A robot's hull has 2 mm side walls, too thin for the track frame and drive that hang on them. This part stiffens each wall from inside. 200 a year are needed.

Positions are (x, z) in mm from the hull's middle and the ground; the front is at -x.

- Five frame supports with 27 mm roots pass through at x -264, -84, 96 and 276, z 206, and at 454, 195. They are welded here. The front one takes 3.2 kN, 110 mm outside the wall.
- A bearing housing with a 66 mm barrel passes at -496, 241. Its 128 mm flange is clamped against this part by three M10 screws on a 55 mm radius, at 90, 210 and 330 degrees.
- A 66 × 5 O-ring round the barrel must seal between flange and wall, squeezed by a fifth.
- Floor top: z 135, with a 2 mm bend radius at the wall. End plates: inner faces at x ±565, slanting in below z 189 to x ±504 at the floor.
- Cross members reach z 240.
- A cross tie, a 60 × 4 mm bar of S355, stands on edge between the two walls at x -264, z 176 to 236. It is welded to this part and to the front support on each side.

The front support puts 3.2 kN × 110 mm = 350 N m into the wall. A flat 4 mm plate of S355 brings it to 6 mm there, and the roots are welded to both layers. The O-ring sets the same thickness: 5 mm of ring in a 4 mm gap is squeezed by a fifth. Its hole is 79.5 mm, wider than the ring's 76, so the ring seals on the wall itself and no water gets between the layers.

The 6 mm do not hold the front support alone. Round a root of 13.5 mm radius, 350 N m bends them to about 0.95 × 350,000 / (13.5 × 6²) = 680 N/mm², and S355 yields at 355. The cross tie takes this moment across the hull, at 350,000 / (4 × 60² / 6) = 146 N/mm², so the hull must not be loaded before the tie is welded in.

The plate is laser-cut with no bends. It runs from end plate to end plate, with its foot at z 137 to clear the floor's bend. Its top is at z 240, level with the cross members, and rises to 306 only at the front, where the flange reaches 305.

The support holes are 27.3 mm and the screw holes 11. Corners are rounded 5 mm. The outline is flat and plain, so one part serves both walls.

CAD program (FreeCAD, mm):

```python
"""Wall doubler, drawn flat: x along the hull, y up from the ground. Stops 2 mm above the floor, and reaches to both end plates, which are set against it for welding."""

import math
import FreeCAD as App
import Part
from FreeCAD import Vector

HULL_X = 567
BELLY_Z = 133
NOSE_LOW = 188
BELLY_X = 505
HULL_T, HULL_R = 2, 2  # sheet and inner bend radius
FLOOR_Z = BELLY_Z + HULL_T
DOUBLER_T, DOUBLER_TOP, DOUBLER_STEP = 4, 306, (-440, -375)  # stiffens the wall under drive and standoffs
MEMBER_H = 105
MEMBER_TOP = FLOOR_Z + MEMBER_H
SPROCKET = (-496, 241)
STATION, PIVOT_Z = 180, 206
PIVOTS = [(-264 + STATION * k, PIVOT_Z) for k in range(4)]
LAST_PIVOT = (454, 195)
STANDOFF_HOLE = 27.3
DRIVE_SCREW_R, DRIVE_ANGLES = 55, (90, 210, 330)
O_RING_ROOM = 79.5
CLEAR = {3: 3.4, 4: 4.5, 6: 6.6, 8: 9, 10: 11}  # clearance holes


def polar(radius, angle):
    return radius * math.cos(math.radians(angle)), radius * math.sin(math.radians(angle))


def plus(a, b):
    return tuple(p + q for p, q in zip(a, b))


FRAME_PINS = PIVOTS + [LAST_PIVOT]
DRIVE_SCREWS = [plus(SPROCKET, polar(DRIVE_SCREW_R, a)) for a in DRIVE_ANGLES]


def outline(*points):
    """A closed outline."""
    corners = [Vector(x, y, 0) for x, y in points]
    return Part.Face(Part.makePolygon(corners + corners[:1]))


def holes(points, d):
    """Cylinders for round holes through the doubler."""
    return [Part.makeCylinder(d / 2, DOUBLER_T + 2, Vector(x, y, -1)) for x, y in points]


CHIN_SLOPE = (NOSE_LOW - BELLY_Z) / (HULL_X - BELLY_X)


def inside_chin(z):
    """The point at that height on the inner face of the lower slanted facet."""
    return BELLY_X + (z - BELLY_Z - HULL_T * math.hypot(1, CHIN_SLOPE)) / CHIN_SLOPE, z


end, foot = HULL_X - HULL_T, inside_chin(FLOOR_Z + HULL_R)
chin = [foot, (end, foot[1] + (end - foot[0]) * CHIN_SLOPE)]
flat = outline(*chin, (end, MEMBER_TOP), (DOUBLER_STEP[1], MEMBER_TOP), (DOUBLER_STEP[0], DOUBLER_TOP), (-end, DOUBLER_TOP), *[(-x, z) for x, z in chin[::-1]])
doubler = flat.extrude(Vector(0, 0, DOUBLER_T))
upright = [e for e in doubler.Edges if abs(e.CenterOfMass.z - DOUBLER_T / 2) < 0.01]
doubler = doubler.makeFillet(5, upright)
doubler = doubler.cut(
    holes([SPROCKET], O_RING_ROOM)
    + holes(DRIVE_SCREWS, CLEAR[10])
    + holes(FRAME_PINS, STANDOFF_HOLE)
)

result = doubler
Part.show(result)
```
